If the drive of a robot's lifting arm runs away, something solid must end the swing. Two such blocks are used, one for each end of travel, and one design should serve both. That makes 20 a year.

Each block sits on the flat face of a fixed housing, 108 mm in diameter about the arm's axis. On a radius of 44 mm this face has one M6 thread and, 14° to either side of it, a 6 mm dowel standing 8 mm out. The arm's face passes 24 mm above the housing. A 12 mm pin on the same 44 mm radius projects from the arm to 16 mm above the housing. It must be stopped when its centre is 32.8° from the M6 thread.

A turning flange of 68 mm diameter fills the middle. Peak torque is 157 N m. The angle must come right without adjustment.

At 44 mm the pin hits with 157 / 0.044 = 3.6 kN, about 19.5 mm above the housing. The block must resist sliding and tipping.

Milled from 7075, it is a ring sector from 35.5 to 52.5 mm radius. That clears the flange by 1.5 mm and stays on the housing's face. It spans 50°. A radial flank 25° from the centre touches the 12 mm pin when the pin is at 32.8°, and symmetry lets either flank serve.

Two reamed holes of 6.03 mm fit the dowels, so no setting is needed. The push is square to the flank and passes 4.9 mm outside the middle between the dowels, which are 21.3 mm apart. The dowel nearer the pin therefore takes the most, 2.3 kN over 28 mm², or about 81 MPa in shear. The tipping moment is 70 N m; over the 15.5 mm from the screw to the block's outer edge, along the push, it asks 4.5 kN of the M6 screw.

The height is 23 mm, 1 mm below the arm. The screw's head therefore sinks into a counterbore 6.5 mm deep. Dowel holes and outline are cut in one set-up to keep the flank's angle true.

The part in build123d (millimetres):

```python
"""End stop. Two dowels place it, so it needs no setting, and take the 3.6 kN of the reducer's peak torque.
Drawn upside down, with z along the arm's axis: it sits on the housing at z = 95, and its side toward the arm is at z = 72."""

import math
from build123d import *

IDLER_FACE = 95
STOP_R, STOP_W, STOP_H, STOP_SPAN, STOP_PITCH, STOP_SINK = 44, 17, 23, 50, 28, 6.5  # span, and pitch of its dowels, in degrees
THREAD = {3: (0.5, 2.5, 3.4), 4: (0.7, 3.3, 4.5), 5: (0.8, 4.2, 5.5), 6: (1, 5, 6.6), 8: (1.25, 6.8, 9)}
SUNK_HEAD = {3: (6.72, 1.86, 2), 4: (8.96, 2.48, 2.5), 6: (13.44, 3.72, 4)}
DOWEL = (6, 16)
DOWEL_SLIP = 0.03  # the piece that goes over pressed dowels is reamed so much larger, which takes up the scatter of their distance
UP = (0, 0, 1)
SIDES = (1, -1)  # left, right


def polar(r, angle):
    return (r * math.cos(math.radians(angle)), r * math.sin(math.radians(angle)))


def turn_at(a, b, c):
    """The unit ways into and out of corner b, and the angle turned there, positive to the right."""
    into, out = (Vector(b) - Vector(a)).normalized(), (Vector(c) - Vector(b)).normalized()
    return into, out, math.atan2(-into.cross(out).Z, into.dot(out))


def outline(corners):
    """A flat face within corners (x, y) or (x, y, radius)."""
    runs = []
    for k, corner in enumerate(corners):
        at, r = Vector(corner[:2]), corner[2] if len(corner) > 2 else 0
        into, out, angle = turn_at(corners[k - 1][:2], corner[:2], corners[(k + 1) % len(corners)][:2])
        leg = r * math.tan(abs(angle) / 2)
        runs.append((at - into * leg, at + (out - into).normalized() * r * (1 / math.cos(angle / 2) - 1), at + out * leg) if leg else (at,))
    edges = []
    for before, run in zip([runs[-1], *runs], runs):
        edges.append(Edge.make_line(before[-1], run[0]))
        if len(run) == 3:
            edges.append(Edge.make_three_point_arc(*run))
    face = Face(Wire(edges))
    return face if face.normal_at().Z > 0 else -face


def prism(corners, start, end, plane=Plane.XY):
    """An outline drawn on a plane, extruded from start to end along its normal."""
    face = outline(corners) if isinstance(corners, list) else corners
    return Solid.extrude(plane.offset(start) * face.faces()[0], plane.z_dir * (end - start))


def rod(d, start, end, at=(0, 0), plane=Plane.XY):
    return Solid.make_cylinder(d / 2, end - start, Plane(plane.from_local_coords((*at, start)), plane.x_dir, plane.z_dir))


def turned(profile):
    """A solid of revolution about z from corners (diameter, z) or (diameter, z, radius)."""
    return Solid.revolve(Plane.XZ * outline([(d / 2, *rest) for d, *rest in profile]), 360, Axis.Z)


def on_z(points, z):
    return [(x, y, z) for x, y in points]


def drilled(points, way, d, depth, sink=0, ream=False):
    """Plain holes from points on a face; sink: for a countersunk screw of that size."""
    return [dict(at=p, way=way, d=d, depth=depth, sink=SUNK_HEAD[sink][0] if sink else 0, ream=ream, tap=0) for p in points]


def cleared(points, way, m, depth, sunk=False):
    return drilled(points, way, THREAD[m][2], depth, m if sunk else 0)


def hole_solid(h):
    """The room that a hole takes, with its thread, countersink and drill point."""
    steps = [(h["tap"], 0), (h["tap"], h["thread"]), (h["d"], h["thread"])] if h["tap"] else [(h["d"], 0)]
    if h["sink"]:
        steps = [(h["sink"], 0), (h["d"], (h["sink"] - h["d"]) / 2)]
    point = h["d"] / 2 / math.tan(math.radians(59))
    return Plane(h["at"], z_dir=h["way"]) * turned([(0, -0.5), (steps[0][0], -0.5), *steps, (h["d"], h["depth"]), (0, h["depth"] + point)])


def cut_holes(holes):
    for h in holes:
        add(hole_solid(h), mode=Mode.SUBTRACT)


STOP_IN, STOP_HEAD_D = IDLER_FACE - STOP_H, 10.5


def stop_dowels(angle=90):
    return [polar(STOP_R, angle + side * STOP_PITCH / 2) for side in SIDES]


STOP_HOLES = cleared([(0, STOP_R, STOP_IN)], UP, 6, STOP_H + 1)
STOP_DOWEL_HOLES = drilled(on_z(stop_dowels(), STOP_IN), UP, DOWEL[0] + DOWEL_SLIP, STOP_H + 2, ream=True)


def stop_outline():
    with BuildSketch() as sector:
        Circle(STOP_R + STOP_W / 2)
        Circle(STOP_R - STOP_W / 2, mode=Mode.SUBTRACT)
        add(outline([(0, 0), *[polar(2 * STOP_R, 90 + side * STOP_SPAN / 2) for side in SIDES]]), mode=Mode.INTERSECT)
        fillet(sector.vertices(), 2)
    return sector.sketch


with BuildPart() as stop:
    add(prism(stop_outline(), STOP_IN, IDLER_FACE))
    add(rod(STOP_HEAD_D, STOP_IN, STOP_IN + STOP_SINK, (0, STOP_R)), mode=Mode.SUBTRACT)
    cut_holes(STOP_HOLES + STOP_DOWEL_HOLES)

result = stop.part
```
